The nose camera of a toy quadcopter needs a coloured ring round its lens, both as trim and to take the knock if something gets past the propeller guard and hits the nose. Measure everything forward from the shoulder at the bottom of its seat.

The seat is a plain bore of 6.78 mm in an ABS nose. It is 2.7 mm deep at the sides and about 1.7 mm at top and bottom, because the nose is rounded. The lens barrel, 4.6 mm in diameter, comes through the middle and ends at 3.2 mm. The nose's foremost point is at 3.5 mm. Don't stand more than 1 mm beyond that, and keep out of the camera's view.

It goes in from the front and stays in for good. Quantity: 100,000 a year.

To take a knock before the lens does, the ring must end ahead of 3.2 mm. I make it 3.7 mm long: 0.5 mm in front of the barrel and 0.2 mm in front of the nose.

An outside diameter of 6.7 mm leaves 0.04 mm a side for glue. The 4.9 mm bore clears the barrel by 0.15 mm a side, which leaves a wall of 0.9 mm. At the front the bore opens to 5.2 mm, away from the view. A small lead-in at the rear guides the ring into its seat.

It is moulded in coloured ABS, the nose's own plastic, so one glue suits both and no paint can chip. The gate would leave a mark on the outside, where it would foul the seat. I put it on a flat 1 mm long and 0.45 mm deep at the rear end, which is out of sight once the ring is in.

The part in CadQuery (millimetres):

```python
"""Lens ring."""

import cadquery as cq

GATE_SINK = 0.45  # depth of the flat that takes the gate's vestige
RING_D, RING_BORE, RING_MOUTH = 6.7, 4.9, 5.2
RING_LENGTH = 3.7
RING_FLAT = 1  # length of the flat for its gate, at the rear end


def turned(points):
    """A solid of revolution about z from its (radius, z) corners."""
    return cq.Workplane("XZ").polyline(points).close().revolve(360, (0, 0), (0, 1))


ring = turned(
    [
        (RING_BORE / 2, 0),
        (RING_D / 2 - 0.25, 0),
        (RING_D / 2, 0.3),
        (RING_D / 2, RING_LENGTH - 0.15),
        (RING_D / 2 - 0.15, RING_LENGTH),
        (RING_MOUTH / 2, RING_LENGTH),
        (RING_BORE / 2, RING_LENGTH - 0.4),
    ]
)
flat = (
    cq.Workplane("XY")
    .center(RING_D / 2, 0)
    .rect(2 * GATE_SINK, RING_D)
    .extrude(RING_FLAT)
)

result = ring.cut(flat)
```
